A 750 W servo motor has twelve coils that are wound separately and slid over the stator teeth from outside. This sheet, stacked 44 mm high, forms the teeth. Radii are from the motor axis.

- Rotor: 46 mm in diameter, turning inside with a 0.5 mm air gap.
- Twelve coil formers, one every 30°. Their openings are 6.05 mm wide at the narrowest, and they fill the radii from 24.4 to 33.5 mm, standing on the inner end of the tooth.
- An outer ring closes the magnetic path. It has notches 6.0 mm wide with flat floors 34.2 mm from the axis, and must grip the tooth ends.
- Each tooth carries 0.44 mWb at 200 Hz at rated speed and 400 Hz at top speed.
- The bore must stay round without further machining.
- 5.28 million sheets a year.

The coils come on from outside, so the teeth must be open there and held together at the bore. One sheet therefore carries all twelve teeth as a star, and the 47 mm bore is punched in a single stroke. It needs no assembly of loose teeth to make it round.

Thin bridges, 0.5 mm thick and 3.5 mm wide, join neighbouring teeth. They are one sheet thickness, about as fine as punches cleanly. They also short some flux: 0.5 × 44 mm² × 2 T = 0.04 mWb each, a tenth of a tooth's.

The teeth are 5.9 mm wide, which clears the coil formers and runs at 0.44 mWb / (5.9 × 44 mm²) = 1.7 T. Flat shoes at 24.4 mm give the formers their seat. The tooth ends stand at 34.22 mm, 0.02 mm proud of the ring's notches, for the grip. Electrical steel of 0.5 mm, stamped in a progressive tool, suits these frequencies and millions of sheets.

CAD program (CadQuery, mm):

```python
"""Stator tooth lamination."""

import math
import cadquery as cq

PRESS = 0.04
SLOTS = 12
STATOR_BORE = 47
LAMINATION_T = 0.5
TOOTH_W = 5.9
SHOE_R = 24.4
TOOTH_R = 34.2
BRIDGE_T, BRIDGE_W = 0.5, 3.5


def polar(radius, degrees):
    return radius * math.cos(math.radians(degrees)), radius * math.sin(math.radians(degrees))


def around(corners, count):
    """Corners of one pitch, repeated round the axis."""
    return [polar(math.hypot(x, y), math.degrees(math.atan2(y, x)) + 360 / count * k) for k in range(count) for x, y in corners]


def slot_corners(reach):
    """The slot between the tooth on +X and the next, from reach down to the bridge and up again."""
    half = 180 / SLOTS
    cos, sin = polar(1, half)
    shoe = (SHOE_R - BRIDGE_W / 2 * sin) / cos
    side = [(reach, TOOTH_W / 2), (SHOE_R, TOOTH_W / 2), *[(r * cos + BRIDGE_W / 2 * sin, r * sin - BRIDGE_W / 2 * cos)
        for r in (shoe, STATOR_BORE / 2 + BRIDGE_T)]]
    return side + [polar(math.hypot(x, y), 2 * half - math.degrees(math.atan2(y, x))) for x, y in side[::-1]]


lamination = (
    cq.Workplane("XY")
    .polyline(around(slot_corners(TOOTH_R + PRESS / 2), SLOTS))
    .close()
    .circle(STATOR_BORE / 2)
    .extrude(LAMINATION_T)
)

result = lamination
```
